On top of a warehouse robot's turntable, this plate bears racks of 1000 kg that may rest on its ends alone, with up to 7.5 kN on one end in a stop. Heights are from the floor, angles from the plate's crosswise axis: the steel turntable's face is at 246 mm, 438 mm across, with eight M8 threads on a 400 mm circle at 36, 72, 108 and 144 degrees and opposite, and 8 mm dowels, 8 mm proud, at 18 and 198 degrees, whose distance scatters by ±0.47 mm. A fixed camera well, 298 mm across, stands in the middle; four steel sockets, 69.8 mm wide and 8 thick with 30 mm bores and M4 screws 26 mm to either side radially, sit 222 mm out on the centrelines and take rack pins 12 mm long. The plate must pass a 950 mm lane and stay below 275 mm; 400 a year.

The plate wants a long, flat bearing face and little mass, so it is routed from 15 mm 6061-T6 plate and powder coated. The dowel holes, the sockets' and screws' seats, the threads and the face on the turntable are masked: a coat of 0.08 mm would take 0.16 of the 0.2 mm play round dowels and sockets, and would creep under the screws' grip. It measures 784 x 1034, with bowed ends and round corners.

With 7.5 kN on one end, 298 mm beyond the turntable's rim, the section through a socket's seat carries 7500 x 298 / (714 x 15² / 6) = 83 MPa. The end dips by about 4 mm, the price of the thin plate.

Two round dowel holes would take only ±0.2 mm of scatter. So one hole is round, 8.2 mm, and the other is a slot 2 mm longer that points at it: the first locates, the second only sets the angle. Both are blind, 9 deep, and the top stays closed. The M8 heads are sunk and hold by their grip.

The middle hole is 308 mm, 5 clear of the well all round. The sockets lie flush in 8 mm seats, and a 30 mm bore goes on to 13 mm for the pins.

The part in CadQuery (millimetres):

```python
"""Top plate. z = 0 is its upper face, 261 mm above the floor; x is the crosswise axis."""

from math import cos, radians, sin, sqrt
import cadquery as cq

TABLE = (392, 517, 720, 165)
SIDES = (-1, 1)  # both ways
CLEAR = {3: 3.4, 4: 4.5, 5: 5.5, 6: 6.6, 8: 9, 10: 11}  # ISO 273 medium
SUNK = {4: (8, 4.4), 5: (10, 5.4), 6: (11, 6.5), 8: (15, 8.6)}  # counterbores for ISO 4762
EDGE = 0.5  # lead-in chamfer
DOWEL_PLAY = 0.2  # the dowels only place the plate; the screws' grip carries the torque
TOP_T = 15
TOP_HOLE = 308
TOP_PCD = 400
TOP_SCREWS, TOP_DOWELS = [36 * i for i in range(10) if i % 5], (18, 198)
TOP_DOWEL = (8, 9)  # diameter and depth
TOP_SLOT = 2  # the first dowel locates the plate in a round hole; the second only clocks it, in a slot this much longer than wide
SOCKET_R, SOCKET_D, SOCKET_T, SOCKET_BORE, SOCKET_DEPTH, SOCKET_PCD = 222, 70, 8, 30, 13, 52


def ring(pcd, count, start=0):
    return [(pcd / 2 * cos(radians(start + 360 * i / count)), pcd / 2 * sin(radians(start + 360 * i / count))) for i in range(count)]


TOP_BOLTS = [ring(TOP_PCD, 1, a)[0] for a in TOP_SCREWS]
TOP_PINS = [ring(TOP_PCD, 1, a)[0] for a in TOP_DOWELS]
SOCKETS = ring(2 * SOCKET_R, 4)
SOCKET_BOLTS = [p for k in SIDES for p in ring(2 * SOCKET_R + k * SOCKET_PCD, 4)]


def turns(plan):
    """Where the straight side meets the corner, and where the corner meets the bowed end."""
    w, l, big, r = plan
    x = (w - r) * big / (big - r)
    return (w, sqrt((big - r) ** 2 - (w - r) ** 2) - big + l), (x, sqrt(big ** 2 - x ** 2) - big + l)


def outline(plan):
    (w, side), (x, y) = turns(plan)
    s = cq.Workplane("XY").moveTo(w, -side)
    for k in (1, -1):
        s = (
            s.lineTo(k * w, k * side)
            .radiusArc((k * x, k * y), -plan[3])
            .radiusArc((-k * x, k * y), -plan[2])
            .radiusArc((-k * w, k * side), -plan[3])
        )
    return s.close()


def dowel_holes():
    """The slot points at the first dowel, and so takes up the scatter of the dowels' distance."""
    d = TOP_DOWEL[0] + DOWEL_PLAY
    return (
        cq.Workplane("XY", origin=(0, 0, -TOP_T))
        .pushPoints(TOP_PINS[:1])
        .circle(d / 2)
        .pushPoints(TOP_PINS[1:])
        .slot2D(TOP_SLOT + d, d, TOP_DOWELS[1])
        .extrude(TOP_DOWEL[1])
    )


# the lower rims of the dowel holes, well inside the plate's outline
DOWEL_RIMS = cq.selectors.BoxSelector(
    (-TOP_PCD / 2, -TOP_PCD / 2, -TOP_T - 1), (TOP_PCD / 2, TOP_PCD / 2, -TOP_T + 1)
)

result = (
    outline(TABLE)
    .extrude(-TOP_T)
    .faces(">Z")
    .edges()
    .chamfer(EDGE)
    .cut(dowel_holes())
    .edges(DOWEL_RIMS)
    .chamfer(EDGE)
    .pushPoints([(0, 0)])
    .hole(TOP_HOLE)
    .pushPoints(TOP_BOLTS)
    .cboreHole(CLEAR[8], *SUNK[8])
    .pushPoints(SOCKETS)
    .cboreHole(SOCKET_BORE, SOCKET_D, SOCKET_T, SOCKET_DEPTH)
    .pushPoints(SOCKET_BOLTS)
    .hole(4)
)
```
